Inside the hollow hub of a robot's lower arm lie the screws that hold the arm to its shoulder gear. This piece closes the hub, and a cable conduit enters through it on the joint's axis.

Measured from that axis:

- Hub: flat machined face, about 200 outside and 170 open, with six M5 threads 12 deep on a 184 circle.
- Conduit fitting on the axis: M40 thread 10 long, body 48 across flats, with a nut 5 thick behind.
- The conduit may be pulled sideways with 100 N, 127 mm out from the piece.
- It must come off for service, and keep out concrete dust.
- It moves with the arm, so weight counts.
- 60 needed each year.

The pull on the conduit decides the thickness: 100 N × 0.127 m = 12.7 N·m tries to tilt the fitting. Suppose only a strip as wide as the fitting's 48 mm body resists, with half the moment on each side. In 3.04 mm sheet that gives 6 × 6,350 / (48 × 3.04²) = 86 MPa. In 1.9 mm sheet it would be 220 MPa, above the yield of 5052-H32.

So the cover is a flat disc, 200 mm across, laser-cut from 3.04 mm aluminium and powder-coated. It covers the hub's rim to its edge. The screws stand 92 mm apart, too far for this sheet alone to shut out dust between them, so a thin bead of silicone sealant goes on the rim each time the cover is fitted. The fitting's 10 mm thread passes the sheet and takes the whole 5 mm nut.

The centre hole is 40.4 for the M40 thread. Six 5.5 holes on the 184 circle pass M5 screws. With those out the cover draws back and aside, still on its conduit, and the cables in the hub are pushed aside for a wrench.

The part in CadQuery (millimetres):

```python
"""J2 hub cover."""

import cadquery as cq

T3 = 3.04
PASS = {3: 3.4, 4: 4.5, 5: 5.5, 6: 6.6, 8: 9, 10: 11, 12: 13.5, 16: 17.5}  # clearance holes
HUB_R = 100
HUB_PCD = 184
SWIVEL = (40, 48)

result = (
    cq.Workplane("XY")
    .circle(HUB_R)
    .circle((SWIVEL[0] + 0.4) / 2)
    .extrude(T3)
    .faces(">Z")
    .workplane(origin=(0, 0, T3))
    .polarArray(HUB_PCD / 2, 30, 360, 6)
    .hole(PASS[5])
)
```
